The right rear wheel of a delivery robot needs an edging that finishes the opening in its plastic side shell and keeps spray from getting behind it. Seen from the side, with the origin on the ground under the axle, the 260 mm tyre is centred at (0, 130) and the shell's opening has a radius of 184.5 mm about (14, 107) and runs from just below that centre's height in front to 29° above it behind, where the shell swells out to a bumper at 286 mm; measured from the robot's middle, the tyre reaches from 207.5 to 292.5 mm, the shell's outer face is at 272 mm, and a flat side panel, with its outside at 284.5 mm, ends at a radius of 208 mm round the same centre. That panel is the cargo door, which swings outward about an upright axis 250 mm behind the axle and 247 mm from the robot's middle. It will brush gateposts, the whole robot should stay within 640 mm of width, and 20 are made a year.

It has two jobs, so I join two shapes: a rounded bead outside, which takes the knocks, and a thin skirt inside, which catches the spray.

The bead runs from 181 to 206 mm radius, 2 mm short of the panel's edge, and stands out to 300 mm, so it meets a gatepost before the tyre does. The edge of the opening door draws back 1.6 mm by the time it is past the bead, so it clears. The bead is hollow with 3 mm walls, 2.5 mm at its two ends. The skirt, also 3 mm, passes through the shell's opening with 0.5 mm to spare and reaches in to 200 mm, past the tyre's inner flank. At the closest point the tyre has 24 mm of room.

The bead covers 140°, from just below the centre's height in front to 45° above it behind. If the skirt stopped there too, the last 16° of the opening, about 50 mm of edge, would stay bare, and spray that rises off the back of the tyre would get behind the shell. So the skirt alone runs on to 30° above the centre's height, which covers all but 2 mm of the edge and stays 4 mm clear of the frame behind it. Along that stretch it stands out to 286 mm, level with the bumper's crest: at 281 mm, where it meets the bead, it would end 2 mm short of the inside of the bumper's wall and let spray through. The bead has to stop at 45°, because its back, at 281 mm, would run into the bumper. Five bosses inside the bead stand on the shell and take tapping screws from behind, so no head shows.

A hollow bead with a deep skirt would need a costly mould. Sintered PA12 makes it whole, and it is tough enough for scrapes.

CAD program (FreeCAD, mm):

```python
"""Right rear arch. The origin is the centre of the shell's opening, (14, 107) in the side view, on the robot's middle plane; X is forward, Y up, Z outward."""

import math
import FreeCAD as App
import Part
from FreeCAD import Vector

PILOT = 2.8
CREST_Y, WALL_Y = 286, 272
REAR_ARCH = dict(centre=(14, 107), radius=181, span=(-5, 135), well=200, skirt_end=150)
ARCH_W, ARCH_Y, ARCH_BACK_Y, ARCH_T, ARCH_SCREW_R, ARCH_SCREWS = 25, 300, 281, 3, 14, 5

ORIGIN, AXIS = Vector(0, 0, 0), Vector(0, 0, 1)


def way(degrees):
    return Vector(math.cos(math.radians(degrees)), math.sin(math.radians(degrees)), 0)


def arch_screws(arch):
    start, end = arch["span"][0] + 12, arch["span"][1] - 12
    return [Vector(*arch["centre"]) + way(start + (end - start) * k / (ARCH_SCREWS - 1)) * (arch["radius"] + ARCH_SCREW_R) for k in range(ARCH_SCREWS)]


def sweep(wire, start, end):
    """Revolve a profile drawn in the XZ plane from one angle to another."""
    return Part.Face(wire).rotated(ORIGIN, AXIS, start).revolve(ORIGIN, AXIS, end - start)


def bead_section(arch, inset):
    """The bead's profile with rounded top corners; the outer one (no inset) includes the wall down to the well."""
    inner, outer = arch["radius"] + inset, arch["radius"] + ARCH_W - inset
    top, r = ARCH_Y - inset, 11 - inset
    c = r * (1 - math.sqrt(0.5))
    points = [Vector(outer, 0, top - r), Vector(outer, 0, ARCH_BACK_Y)]
    if not inset:
        points += [
            Vector(inner + ARCH_T, 0, ARCH_BACK_Y),
            Vector(inner + ARCH_T, 0, arch["well"]),
            Vector(inner, 0, arch["well"]),
        ]
    else:
        points.append(Vector(inner, 0, ARCH_BACK_Y))
    points.append(Vector(inner, 0, top - r))
    left, right = Vector(inner + r, 0, top), Vector(outer - r, 0, top)
    return Part.Wire(Part.makePolygon(points).Edges + [
        Part.Arc(points[-1], Vector(inner + c, 0, top - c), left).toShape(),
        Part.LineSegment(left, right).toShape(),
        Part.Arc(right, Vector(outer - c, 0, top - c), points[0]).toShape(),
    ])


arch = REAR_ARCH

radius, (start, end) = arch["radius"], arch["span"]
flare = sweep(bead_section(arch, 0), start, end)
flare = flare.cut(sweep(bead_section(arch, ARCH_T), start + ARCH_T / 4, end - ARCH_T / 4))

# behind the bead the skirt runs on alone, level with the bumper's crest
skirt_r = radius - 0.1  # a small step keeps its faces from merging with the wall of the bead's hollow
skirt = sweep(Part.makePolygon([
    Vector(skirt_r, 0, arch["well"]),
    Vector(skirt_r + ARCH_T, 0, arch["well"]),
    Vector(skirt_r + ARCH_T, 0, CREST_Y),
    Vector(skirt_r, 0, CREST_Y),
    Vector(skirt_r, 0, arch["well"]),
]), end, arch["skirt_end"])
flare = flare.fuse(skirt)

for at in arch_screws(arch):
    foot = at - Vector(*arch["centre"]) + Vector(0, 0, WALL_Y)
    boss = Part.makeCylinder(4.5, ARCH_Y - WALL_Y - 2.5, foot)
    flare = flare.fuse(boss.cut(Part.makeCylinder(PILOT / 2, 13, foot)))

result = flare.removeSplitter()
Part.show(result)
```
